An operator must be able to watch two wire arms spinning at 1500 rpm through the side door of their guard, while a loose screw or a wire end may fly off at 13 m/s. The window sits in a frame of aluminium slot profile with a clear opening of 220 × 690 mm; the slots round it are 8.2 mm wide and 9 mm deep. The hall's temperature varies by about 20 °C, and 240 windows are needed a year.

Polycarbonate, because it stays whole when something hits it, where glass or acrylic could break into the operator's side.

The frame's slots can hold the pane by themselves if it nearly fills them. At 7.9 thick in a slot of 8.2 its edge needs no rubber seal and hardly rattles. But extruded sheet of 8 is sold at ±5%, so it may be 8.4 thick, and a plain edge then doesn't enter. So the pane has a rim 9 wide, milled down to 7.9 thick from one face, which the router does in the same set-up, with its height set from the table. Sheet at the thin end, 7.6, stays as it is and has 0.6 of play. The pane measures 235.6 × 705.6, so each edge enters its slot by 7.8. The slot narrows toward its floor and leaves the edge 0.7 more. Fitted at the middle of the hall's range, the pane outgrows the aluminium frame by 705.6 × 0.000042 × 10 = 0.3 in height. The two gaps take that up and leave 1.1 for the cuts of pane and profiles, which may be a few tenths off. A pane 1 larger each way would leave them only 0.1.

Apart from its rim, the pane is a plain rectangle without holes, since the frame closes round it and holds all four edges. Holes would only give cracks a place to start. It is routed from sheet on a vacuum table.

The part in build123d (millimetres):

```python
"""Door pane."""

from build123d import *

def pm(size, middle=0):
    return (middle - size, middle + size)


TABLE_Z = 800
GUARD_Z = 1620
PROFILE = 30
HEAD_Z = GUARD_Z - PROFILE
MID_POST_Y = 333
DOORWAY_Y = MID_POST_Y - PROFILE / 2
SIDE_DOOR_YS, SIDE_DOOR_ZS = (PROFILE + 5, DOORWAY_Y - 3), (TABLE_Z + PROFILE + 5, HEAD_Z - 5)
SIDE_DOOR_W, SIDE_DOOR_H = SIDE_DOOR_YS[1] - SIDE_DOOR_YS[0], SIDE_DOOR_ZS[1] - SIDE_DOOR_ZS[0]
DOOR_PANE_T = 8
PANE_GRIP = 7.8
PANE_RIM_W, PANE_RIM_T = 9, 7.9  # sheet of 8 may be 8.4 thick, and the slots are 8.2 wide


def block(xs, ys, zs, mode=Mode.ADD):
    with Locations((min(xs), min(ys), min(zs))):
        Box(*(abs(b - a) for a, b in (xs, ys, zs)), align=Align.MIN, mode=mode)


width = SIDE_DOOR_W - 2 * (PROFILE - PANE_GRIP)
height = SIDE_DOOR_H - 2 * (PROFILE - PANE_GRIP)
thickness = DOOR_PANE_T

with BuildPart() as sheet:
    block(pm(width / 2), pm(height / 2), (0, PANE_RIM_T))
    block(pm(width / 2 - PANE_RIM_W), pm(height / 2 - PANE_RIM_W), (0, thickness))

result = sheet.part
```
